Please design the body that holds 72 round-bottomed glass tubes, 16 × 100 mm, upright on a laboratory bench.

Take the bench as datum. Tube tips stay at least 2 mm above it, and the body's top is no higher than 77 mm. The bath bay allows 280 × 140 mm. Each tube needs a clear hole of 16.3 to 17.5 mm, at a pitch of 19.5 mm or more, and may lean 4° at most. It must drop in under its own weight.

Filled tubes weigh 25 g each, 18 N in all, and the full body is lifted by its two ends. A 10 N push on any single tube must not tip it when otherwise empty; allow 2 N for its own weight. Each end takes a 75 × 25 mm label.

It must sink and drain in baths up to 80 °C, and stand steam at 121 °C for 20 minutes, lying flat and empty. We need 60,000 a year.

Sinking rules out polypropylene, so I use acetal, with repeated steam cycles still to be tested. At 60,000 a year one injection mould with four slides pays, and a single piece has no joints to trap water.

Six rows of twelve at 20.4 mm pitch fit the bay. Each tube passes a 17.5 mm square in the top grid, then a second square between crossed bars near half height. Together they hold the lean to about 3.4°. The tube rests on the long edges of a 16 × 7 mm slot, which also drains.

Bars taper along the way their mould part draws. End panels stand only in the upper gap and side posts only in the lower, so the slides can leave. The panels give 90.5 mm of label width between finger notches.

The middle cross bar deepens to 9.5 mm at the centre, against sag. Corner studs keep every tube inside the feet, so a 10 N push straight down can't tip it. A sideways push can: at a tube's mouth, 104 mm up, about 1.1 N tips the 2 N body over feet 59 mm from its middle, if they catch on the bench. That misses the 10 N asked for, and wider feet can't cure it: they would have to stand 520 mm from the middle, where the bay allows 70 mm. So the body must be held down, with at least 16 N midway across its width, whenever a tube is pushed sideways.

The part in FreeCAD (millimetres):

```python
"""Rack."""

from math import radians, sqrt, tan

import FreeCAD as App
import Part
from FreeCAD import Vector

LENGTH, WIDTH, HEIGHT = 248.9, 126.5, 72.1
END, SIDE = LENGTH / 2, WIDTH / 2
CORNER, EDGE_R = 2.3, 0.5  # cut corners; round on the rims and cross bars
COLUMNS, ROWS, PITCH = 6, 12, 20.4
DRAFT, SLIDE_DRAFT = 1, 0.5  # degrees: usual, and along the long draws
GUIDE_DRAFT = 0.25  # on the draw-polished flanks of the rails and posts, where more would pinch the tubes
RISE, TAPER, GUIDE_TAPER = (tan(radians(angle)) for angle in (DRAFT, SLIDE_DRAFT, GUIDE_DRAFT))
GRID_T = 3.3  # at the long edges
RIM_W, RIM_H = 3.3, 0.5  # the rim stands proud of the bars
DOT_D, DOT_DEPTH = 1.6, 0.3
OPENING, OPENING_R, LEAD_IN = 17.5, 1, 0.6  # 16x100 tube hole: 16.3 to 17.5, pitch 19.5 or more
GUSSET_T, GUSSET_H = 1, 4  # thickness at its ends; depth at the centre
PANEL_T, PANEL_W = 3.3, 90.5  # thickness at the centre; width between the notches
NOTCH_Z, NOTCH_H, NOTCH_R = 52.7, 28, 3
TIER_Z = 34  # where its two layers of bars meet, at the centre
CROSS_W, CROSS_H, CROSS_END_R = 2, 3.5, 3  # cross bars, at their ends
SPINE_H = 9.5  # the middle cross bar rises to this at the centre
LONG_W, LONG_TIP_W, LONG_H = 2.2, 1.5, 3.6  # long bars, at their ends
LONG_MID_W = PITCH - OPENING  # at their widest they hide under the top grid's bars, so what enters above passes here
LONG_MID_H = 5.5  # their depth at mid-length
RAIL_W, RAIL_H = 3, 4.7  # side rails; the width is that at their ends
MARK_D, MARK_DEPTH = 3.4, 0.25  # marks of the ejector pins, which push the rack off across its width
POST_Y, POST_W, POST_R = 83.7, 7, 2
GROOVE_Z, GROOVE_W, GROOVE_H, GROOVE_R, GROOVE_DEPTH, GROOVE_DRAFT = 17.3, 4.6, 24.5, 2, 1.5, 10
STRUT_W, STRUT_T, STRUT_DRAFT = 7, 2.5, 5  # its cross-shaped section, whose arms taper outward
STRUT_R, FLARE_R, FLARE_SINK = 1, 3, 0.1  # radius between its arms; they flare, and run out just inside each tier
BASE_T, MARGIN = 2, 4.5  # thickness at the ends, with the rim below; width of the strips along the long edges
SLOT_L, SLOT_W, SLOT_R = 16, 7, 2.5
LIP_W, LIP_H = 3.5, 0.2  # rim round the underside
FOOT_H, FOOT_DRAFT = 2, 3  # feet, which also drop into the openings of an empty rack below
PAD_X, PAD_Y, PAD_L, PAD_W = 57.5, 3.5 * PITCH, 16, 2.6
STUD_D, STUD_X, STUD_Y = 3.5, 4, 118.5  # with a stud in each corner, every tube stands inside the feet
STUD_GAP = 0.3  # the middle stud bears only under load, so the empty rack can't rock on it

ORIGIN, UP = Vector(0, 0, 0), Vector(0, 0, 1)


def slope(z, across=0.0, along=0.0):
    """The space under a plane at height z over the origin, rising by so much per mm in X and in Y."""
    size = 4 * LENGTH
    space = Part.makeBox(size, size, size, Vector(-size / 2, -size / 2, -size))
    space.Placement = App.Placement(Vector(0, 0, z), App.Rotation(UP, Vector(-across, -along, 1)))
    return space


def flank(y):
    """X of the inner face of a rail and its posts."""
    return SIDE - RAIL_W - (END - y) * GUIDE_TAPER


BASE_Z = FOOT_H + BASE_T + END * TAPER
BASE_TOP = slope(BASE_Z, along=-TAPER)
MARGIN_TOP = slope(BASE_Z + (SIDE - MARGIN) * RISE, -RISE, -TAPER)
RAIL_BOTTOM = slope(TIER_Z - RAIL_H - 2 * SIDE * RISE, RISE, RISE)
TIER = slope(TIER_Z, -RISE, RISE)
GRID_Z = HEIGHT - GRID_T - SIDE * TAPER
GRID_BOTTOM = slope(GRID_Z, across=TAPER)
GUSSET_Z = GRID_Z - GUSSET_H
GUSSET_BOTTOM = slope(GUSSET_Z, across=TAPER + GUSSET_H / flank(0))
FLOOR, GRID_TOP = slope(FOOT_H), slope(HEIGHT - RIM_H)
PLATE_Z = FOOT_H + LIP_H
QUARTER = [(0, 0), (SIDE, 0), (SIDE, END), (0, END)]
PLACES = [((i + 0.5) * PITCH, (j + 0.5) * PITCH) for i in range(COLUMNS // 2) for j in range(ROWS // 2)]
BAR_YS = [(j - ROWS / 2) * PITCH for j in range(1, ROWS)]
MARKS = [(y, TIER_Z + (abs(y) - SIDE) * RISE - RAIL_H / 2) for y in BAR_YS]


def polygon(plan, z=0.0):
    """A closed outline on the corner points of plan, at height z."""
    points = [Vector(x, y, z) for x, y in plan]
    return Part.makePolygon(points + points[:1])


def joined(arcs):
    """A closed outline of arcs with straight lines between them."""
    edges = []
    for arc, following in zip(arcs, arcs[1:] + arcs[:1]):
        start = arc.valueAt(arc.LastParameter)
        end = following.valueAt(following.FirstParameter)
        edges += [arc, Part.makeLine(start, end)]
    return Part.Wire(edges)


def rectangle(x, y, z, width, length, radius):
    """A rectangle with rounded corners, centred on x, y."""
    dx, dy = width / 2 - radius, length / 2 - radius
    corners = ((dx, dy, 0), (-dx, dy, 90), (-dx, -dy, 180), (dx, -dy, 270))
    return joined([Part.makeCircle(radius, Vector(x + i, y + j, z), UP, angle, angle + 90)
                   for i, j, angle in corners])


def pocket(x, y, z, width, length, radius, height, draft):
    """A rounded rectangular prism that narrows away from z."""
    inset = abs(height) * tan(radians(draft))
    return Part.makeLoft([
        rectangle(x, y, z, width, length, radius),
        rectangle(x, y, z + height, width - 2 * inset, length - 2 * inset, radius - inset),
    ], True, True)


def slab(plan, bottom, *tops):
    """An upright prism on the corner points of plan, between sloping planes."""
    part = Part.Face(polygon(plan)).extrude(Vector(0, 0, 2 * HEIGHT)).cut(bottom)
    for top in tops:
        part = part.common(top)
    return part


def cross_plan(end_w):
    """Plan of half a bar that runs across the rack and thins toward the side."""
    root_w = end_w + 2 * SIDE * TAPER
    return [(0, -root_w / 2), (SIDE, -end_w / 2), (SIDE, end_w / 2), (0, root_w / 2)]


def cross_bar(centre_h):
    """Half a bar of the middle tier's upper layer, rounded down onto the rail."""
    top = slope(TIER_Z + centre_h, -RISE - (centre_h - CROSS_H) / SIDE)
    bar = slab(cross_plan(CROSS_W), TIER, top)
    end_edges = [e for e in bar.Edges if e.CenterOfMass.x > SIDE - 0.01]
    bar = bar.makeFillet(CROSS_END_R, [max(end_edges, key=lambda e: e.CenterOfMass.z)])
    long_edges = sorted(bar.Edges, key=lambda e: e.Length)[-4:]
    return bar.makeFillet(EDGE_R, sorted(long_edges, key=lambda e: e.CenterOfMass.z)[-2:])


def long_bar(x):
    """Half a bar of the middle tier's lower layer, which thins toward its end."""
    sections = []
    for y, width, depth in ((0, LONG_MID_W, LONG_MID_H), (END, LONG_W, LONG_H)):
        z = TIER_Z + (y - x) * RISE
        root, tip = width / 2, (width - (LONG_W - LONG_TIP_W) * depth / LONG_H) / 2
        points = [Vector(x - tip, y, z - depth), Vector(x + tip, y, z - depth),
                  Vector(x + root, y, z - root * RISE), Vector(x - root, y, z + root * RISE)]
        sections.append(Part.makePolygon(points + points[:1]))
    return Part.makeLoft(sections, True, True)


def end_panel():
    """Half a label panel, with the finger notch in its edge."""
    plan = [(0, END - PANEL_T), (SIDE, END - PANEL_T + SIDE * TAPER), (SIDE, END), (0, END)]
    low, high, flare = NOTCH_Z - NOTCH_H / 2, NOTCH_Z + NOTCH_H / 2, (SIDE - PANEL_W / 2) * RISE
    points = [Vector(PANEL_W / 2, END, low), Vector(SIDE, END, low - flare),
              Vector(SIDE, END, high + flare), Vector(PANEL_W / 2, END, high)]
    notch = Part.Face(Part.makePolygon(points + points[:1])).extrude(Vector(0, -PANEL_T, 0))
    notch = notch.makeFillet(NOTCH_R, [e for e in notch.Edges
                                       if e.BoundBox.XMax < PANEL_W / 2 + 0.1 and e.BoundBox.YLength > 1])
    return slab(plan, TIER, GRID_BOTTOM).cut(notch)


def base_and_rail():
    """A quarter of the base, with the post that stands on it and the rail that this carries."""
    near, far, lean = POST_Y - POST_W / 2, POST_Y + POST_W / 2, (SIDE - flank(POST_Y)) * RISE
    base = slab(QUARTER, FLOOR, BASE_TOP, MARGIN_TOP)
    rail = slab([(flank(0), 0), (SIDE, 0), (SIDE, END), (flank(END), END)], RAIL_BOTTOM, TIER)
    post = slab([(flank(near), near), (SIDE, near + lean), (SIDE, far - lean), (flank(far), far)], FLOOR, TIER)
    frame = base.fuse(rail).fuse(post).removeSplitter()
    roots = [e for e in frame.Edges
             if near - 1 < e.CenterOfMass.y < far + 1 and e.BoundBox.XLength > 0.9 * e.Length]
    frame = frame.makeFillet(POST_R, roots)

    groove = pocket(POST_Y, GROOVE_Z, 0, GROOVE_W, GROOVE_H, GROOVE_R, -GROOVE_DEPTH, GROOVE_DRAFT)
    # X to Y, Y to Z, Z to X
    groove.Placement = App.Placement(Vector(SIDE, 0, 0), App.Rotation(Vector(1, 1, 1), 120))
    frame = frame.cut(groove)

    sections = []
    for z, inset in ((FOOT_H, 0), (PLATE_Z, LIP_H * tan(radians(FOOT_DRAFT)))):
        x, y = SIDE - LIP_W - inset, END - LIP_W - inset
        sections.append(polygon([(-x, -y), (x, -y), (x, y), (-x, y)], z))
    frame = frame.cut(Part.makeLoft(sections, True, True))

    # each slot's long edges seat a tube's round bottom
    return frame.cut([pocket(x, y, PLATE_Z, SLOT_W, SLOT_L, SLOT_R, 2 * BASE_T, DRAFT) for x, y in PLACES])


def envelope():
    """The outside: cut corners, and drafted, rounded rims on the top grid and the base."""
    sections = []
    for z, inset in ((FOOT_H, BASE_T / 2 * RISE), (FOOT_H + BASE_T / 2, 0),
                     (HEIGHT - GRID_T, 0), (HEIGHT, GRID_T * RISE)):
        x, y = SIDE - inset, END - inset
        corner = CORNER - inset * (2 - sqrt(2))
        u, v = x - corner, y - corner
        sections.append(polygon([(x, -v), (x, v), (u, y), (-u, y), (-x, v), (-x, -v), (-u, -y), (u, -y)], z))
    body = Part.makeLoft(sections, True, True)
    return body.makeFillet(EDGE_R, [e for e in body.Edges
                                    if e.CenterOfMass.z < FOOT_H + 0.01 or e.CenterOfMass.z > HEIGHT - 0.01])


def top_grid():
    """A quarter of the top tier: square openings with rounded mouths."""
    top = HEIGHT - RIM_H
    grid = slab(QUARTER, GRID_BOTTOM, GRID_TOP)
    grid = grid.cut([pocket(x, y, top, OPENING, OPENING, OPENING_R, -2 * GRID_T, DRAFT) for x, y in PLACES])
    mouths = [e for e in grid.Edges if e.CenterOfMass.z > top - 0.01 and e.Length < OPENING]
    return grid.makeFillet(LEAD_IN, mouths)


def top_rim():
    """The raised rim round the top tier."""
    bottom = HEIGHT - GRID_T / 2
    rim = Part.makeBox(WIDTH, LENGTH, GRID_T / 2, Vector(-SIDE, -END, bottom))
    inside = rectangle(0, 0, bottom, WIDTH - 2 * RIM_W, LENGTH - 2 * RIM_W, OPENING_R)
    rim = rim.cut(Part.Face(inside).extrude(Vector(0, 0, GRID_T / 2)))
    return rim.makeFillet(EDGE_R, [e for e in rim.Edges
                                   if e.CenterOfMass.z > HEIGHT - 0.01
                                   and abs(e.CenterOfMass.x) < SIDE - 1 and abs(e.CenterOfMass.y) < END - 1])


def strut():
    """The centre strut, which ties the three tiers together."""
    root, reach = STRUT_T / 2, STRUT_W / 2 + FLARE_R
    tip = root - (reach - root) * tan(radians(STRUT_DRAFT))
    spine_z = TIER_Z + SPINE_H - reach * (RISE + (SPINE_H - CROSS_H) / SIDE)
    across = [(BASE_Z, TIER_Z), (spine_z, GUSSET_Z + reach * GUSSET_H / flank(0))]
    along = [(BASE_Z, TIER_Z - LONG_MID_H + reach * RISE), (TIER_Z, GRID_Z)]
    arm, section = [(reach, -tip), (reach, tip), (root, root)], []
    for _ in range(4):
        section += arm
        arm = [(-y, x) for x, y in arm]
    column = Part.Face(polygon(section, FOOT_H + BASE_T)).extrude(Vector(0, 0, HEIGHT - GRID_T - FOOT_H - BASE_T))
    column = column.makeFillet(STRUT_R, [e for e in column.Edges
                                         if abs(abs(e.CenterOfMass.x) - root) < 0.01
                                         and abs(abs(e.CenterOfMass.y) - root) < 0.01])
    for angle, gaps in ((0, across), (90, along), (180, across), (270, along)):
        for low, high in gaps:
            gap = Part.Face(rectangle((STRUT_W + PITCH) / 2, (low + high) / 2, 0,
                                      PITCH, high - low + 2 * FLARE_SINK, FLARE_R))
            gap = gap.rotated(ORIGIN, Vector(1, 0, 0), 90).revolve(ORIGIN, UP, 90)
            column = column.cut(gap.rotated(ORIGIN, UP, angle - 45))
    return column


def pad(x, y):
    """A long foot, which narrows downward."""
    sections = []
    for z, inset in ((PLATE_Z, 0), (0, PLATE_Z * tan(radians(FOOT_DRAFT)))):
        reach, radius = (PAD_L - PAD_W) / 2, PAD_W / 2 - inset
        sections.append(joined([Part.makeCircle(radius, Vector(x, y + reach, z), UP, 0, 180),
                                Part.makeCircle(radius, Vector(x, y - reach, z), UP, 180, 360)]))
    return Part.makeLoft(sections, True, True)


def stud(x, y, bottom=0.0):
    """A round foot, which narrows downward."""
    height = PLATE_Z - bottom
    return Part.makeCone(STUD_D / 2 - height * tan(radians(FOOT_DRAFT)), STUD_D / 2, height, Vector(x, y, bottom))


# One quarter: base, middle tier, panel, top grid with its gusset
pieces = [long_bar(i * PITCH) for i in range(COLUMNS // 2)]
bar = cross_bar(CROSS_H)
pieces += [bar.translated(Vector(0, y, y * RISE)) for y in BAR_YS if y > 0]
pieces += [cross_bar(SPINE_H), end_panel(), top_grid()]
pieces.append(slab(cross_plan(GUSSET_T), GUSSET_BOTTOM, GRID_BOTTOM))
rack = base_and_rail().multiFuse(pieces)
rack = rack.common(Part.makeBox(WIDTH, LENGTH, 2 * HEIGHT)).removeSplitter()
rack = rack.fuse(rack.mirror(ORIGIN, Vector(1, 0, 0))).removeSplitter()
rack = rack.fuse(rack.mirror(ORIGIN, Vector(0, 1, 0))).removeSplitter()

# Rim and strut, then the outside
rack = rack.multiFuse([top_rim(), strut()]).removeSplitter()
rack = rack.common(envelope()).removeSplitter()

# Feet: four pads, and studs in the corners, at the ends and in the middle
feet = [pad(x, y) for x in (-PAD_X, PAD_X) for y in (-PAD_Y, PAD_Y)]
feet += [stud(x, y) for x in (-PAD_X, PAD_X) for y in (-STUD_Y, STUD_Y)]
feet += [stud(STUD_X, -STUD_Y), stud(-STUD_X, STUD_Y)]
feet.append(stud(STUD_X, PITCH / 2, STUD_GAP))
rack = rack.multiFuse(feet)

# Ejector marks on the right rail, one under each cross bar
rack = rack.cut([Part.makeCylinder(MARK_D / 2, MARK_DEPTH, Vector(SIDE - MARK_DEPTH, y, z), Vector(1, 0, 0))
                 for y, z in MARKS])

# Dimples beside place A1, in the far left corner
x, y = PLACES[-1]
rack = rack.cut([Part.makeCone(DOT_D / 2 - DOT_DEPTH * RISE, DOT_D / 2, DOT_DEPTH, Vector(u, v, HEIGHT - DOT_DEPTH))
                 for u, v in ((-x, END - RIM_W / 2), (RIM_W / 2 - SIDE, y))])

result = rack
Part.show(result)
```
